A sheet metal skirt hangs round the rear end of an alternator and guards its air inlet; this piece closes it from below. Heights count from its underside and widths from the middle, in mm. The front and rear walls stand 596 apart inside, and their side flanges 892 apart. The alternator's round frame, 656 in diameter with its axis at 360, passes through the front wall, which is open from there down, 662 wide, so that it can be lowered over the frame. That gap must be closed too. Both walls have 9 mm holes at ±390, 19 up; the rear wall has another in the middle, and the front wall two more at ±390, 320 up. The skirt moves with the alternator. 300 a year, indoors in a ventilated housing.

Two openings need closing, the bottom and the gap below the frame in the front wall. One folded piece closes both, which saves a separate plate and its joint.

The floor is 596 × 888 mm, so it fits between the walls with 2 mm to spare at each side flange. Its rear and side edges are turned up 32 mm for stiffness. The front edge is turned up 360 mm, as far as the shaft's axis, and has a half round cut 662 mm in diameter. That leaves 3 mm round the frame, enough because both move together. At its lowest point 29 mm of sheet remain under the cut.

There is no load beyond its own weight, so 2 mm steel sheet is enough, laser cut, folded and powder coated. Seven 6.4 mm holes in the front and rear lips are pilots for ST8 tapping screws, driven from outside through the walls.

The part in CadQuery (millimetres):

```python
"""Skirt floor. Its tall front lip closes the lower half of the ring round the stator frame."""

import cadquery as cq

PILOT = 6.4
SHEET = 2
BEND = 2 * SHEET  # outside radius of its folds
FRAME_D = 656
SADDLE_TOP = 360
BOX_L = 600
BOX_HALF = 450
BOX_H = 720
BOX_LIP = 32
SKIRT_GAP = 3
SKIRT_FRONT_SCREW_Z = 320
BOX_SCREW_SET = 19
BOX_END_SCREW_Y = (-390, 0, 390)


def fold(plane, axis, half_length, half_width, left, right):
    """Folded sheet: a floor along an axis, with a lip of its own height at either side."""
    w, t = half_width, SHEET
    section = [(-w, left), (-w, 0), (w, 0), (w, right), (w - t, right), (w - t, t), (t - w, t), (t - w, left)]
    return (
        cq.Workplane(plane)
        .workplane(offset=-half_length)
        .polyline(section)
        .close()
        .extrude(2 * half_length)
        .edges(f"|{axis}")
        .edges(">>Z[1]")
        .fillet(BEND - SHEET)
        .edges(f"|{axis}")
        .edges("<Z")
        .fillet(BEND)
    )


def holes(start, diameter, places):
    """Cutters through a lip that starts at the given x."""
    return cq.Workplane("YZ", origin=(start, 0, 0)).pushPoints(places).circle(diameter / 2).extrude(SHEET)


BOX_IN = BOX_HALF - SHEET
SKIRT_REAR_SCREWS = [(y, BOX_SCREW_SET) for y in BOX_END_SCREW_Y]
SKIRT_FRONT_SCREWS = [(y, z) for y in BOX_END_SCREW_Y[::2] for z in (BOX_SCREW_SET, SKIRT_FRONT_SCREW_Z)]

x, y, high = BOX_L / 2 - SHEET, BOX_IN - 2 * SHEET, BOX_H - SADDLE_TOP
floor = (
    fold("YZ", "X", x - BEND, y, BOX_LIP, BOX_LIP)
    .union(fold("XZ", "Y", y - BEND, x, BOX_LIP, high))
    .cut(holes(x - SHEET, FRAME_D + 2 * SKIRT_GAP, [(0, high)]))
    .cut(holes(x - SHEET, PILOT, SKIRT_FRONT_SCREWS))
    .cut(holes(-x, PILOT, SKIRT_REAR_SCREWS))
)

result = floor
```
